- Spacer in a plug-in tulip contact. Three of them join two cage rings that keep 36 contact fingers in place.
- Each ring is 1.5 mm thick. The rings' middles stand 19 mm apart.
- Each ring has three 3 mm holes on a radius of 37 mm, 120° apart. The hole's centre lies 3.3 mm from the slots on either side.
- The fingers pass through those slots. Between them there is room for 6.8 mm across at the post.
- The fingers have notches 2.4 mm wide for the rings, so once they are in, the rings can move only 0.9 mm in all.
- The post carries no current and hardly any load, but stands beside 1250 A at 50 Hz.
- Indoor air with dust, −15 to +40 °C.
- 27,000 a year.

Two rings have to be held at a fixed distance, and a pin with a shoulder at each end does that without screws. The body is 17.5 mm long, the distance between the rings' inner faces. At 4.5 mm diameter it gives each ring a shoulder about 0.7 mm wide and still clears the fingers by 1.2 mm.

The spigots are 1.5 mm long, flush with the rings' outer faces. They are 0.03 mm over the 3 mm holes. That is 1% of the diameter, a heavy press fit: the ring yields a little round each hole, so the spigots are oiled and go in under a press. The fit alone is enough, because the notches allow the rings only 0.9 mm of movement, less than a spigot's length, so they cannot come off.

Stainless steel 304 needs no plating and is only weakly magnetic, so the current's field heats it little. At 27,000 a year I have the posts headed from wire, with both spigots extruded: no chips, and seconds for each piece. Tumbling removes the burrs.

CAD program (CadQuery, mm):

```python
"""Tulip post."""

import cadquery as cq

TIGHT = 0.03
CAGE_Z = 9.5
CAGE_T = 1.5
CAGE_POST_D = 4.5
CAGE_POST_END = 3


def disc(diameter, length):
    """A cylinder along Z, centred on the origin."""
    return cq.Workplane("XY").circle(diameter / 2).extrude(length / 2, both=True)


post = disc(CAGE_POST_D, 2 * CAGE_Z - CAGE_T)
ends = disc(CAGE_POST_END + TIGHT, 2 * CAGE_Z + CAGE_T)

result = post.union(ends)
```
